- Closes one end of a vacuum chamber in a robot's gripper.
- Chamber body: aluminium, 130 × 50 mm, with 7 mm bevels on its corners. The opening is 100 × 38 mm, widened to 120 mm over the middle 14 mm.
- From the body's centre, its end face has M4 threads at (±57, ±13).
- Pressure: 0.6 bar below the air outside, with short puffs the other way to release a carton. It must stay airtight.
- A fitter needs a point here for an M6 gauge, closed in normal use by a plug with 6 mm of thread.
- The gripper brushes past cartons, so nothing sharp may stick out.
- 4,000 a year.

The cap is a flat plate with the body's own outline, so it is laser-cut from 6061 aluminium, drilled, tumbled and painted. The corners of the bevels are rounded to 3 mm, and tumbling takes off the sharp edges.

The screws do nearly all the clamping, and vacuum only helps a little. The opening measures 100 × 38 + 20 × 14 = 4,080 mm², so 0.6 bar presses the cap on with about 245 N. An M4 screw tightened to 2.5 N·m pulls with about 2.5 / (0.2 × 0.004) = 3,100 N, so the four give some 12 kN, about fifty times as much. They squeeze the liquid gasket and hold during release.

The plate is 10 mm thick. That is far more than the pressure needs, but it gives the gauge's M6 thread more than the plug's 6 mm, and keeps the joint flat between screws 114 mm apart. The port goes straight through the middle, into the chamber. Clearance holes of 4.5 mm take low button-head screws.

The model, in CadQuery:

```python
"""End cap."""

import cadquery as cq

CLEARANCE = {3: 3.4, 4: 4.5, 5: 5.5, 6: 6.6, 8: 9, 10: 11, 12: 13.5, 16: 17.5, 20: 22}


def corners(x, y):
    return (x, y), (-x, y), (-x, -y), (x, -y)


BLOCK_W = 130
BLOCK_H = 50
CAP_T = 10
CAP_R = 3
BLOCK_BEVEL = 7
CAP_BOLTS = corners(57, 13)
CAP_PORT = 6  # plugged; for a gauge

cap = (
    cq.Workplane("XY")
    .box(BLOCK_W, BLOCK_H, CAP_T, centered=(True, True, False))
    .edges("|Z")
    .chamfer(BLOCK_BEVEL)
    .edges("|Z")
    .fillet(CAP_R)
)
cap = cap.faces(">Z").workplane(origin=(0, 0, CAP_T)).pushPoints(CAP_BOLTS).hole(CLEARANCE[4])
cap = cap.faces(">Z").workplane(origin=(0, 0, CAP_T)).hole(CAP_PORT)

result = cap
```
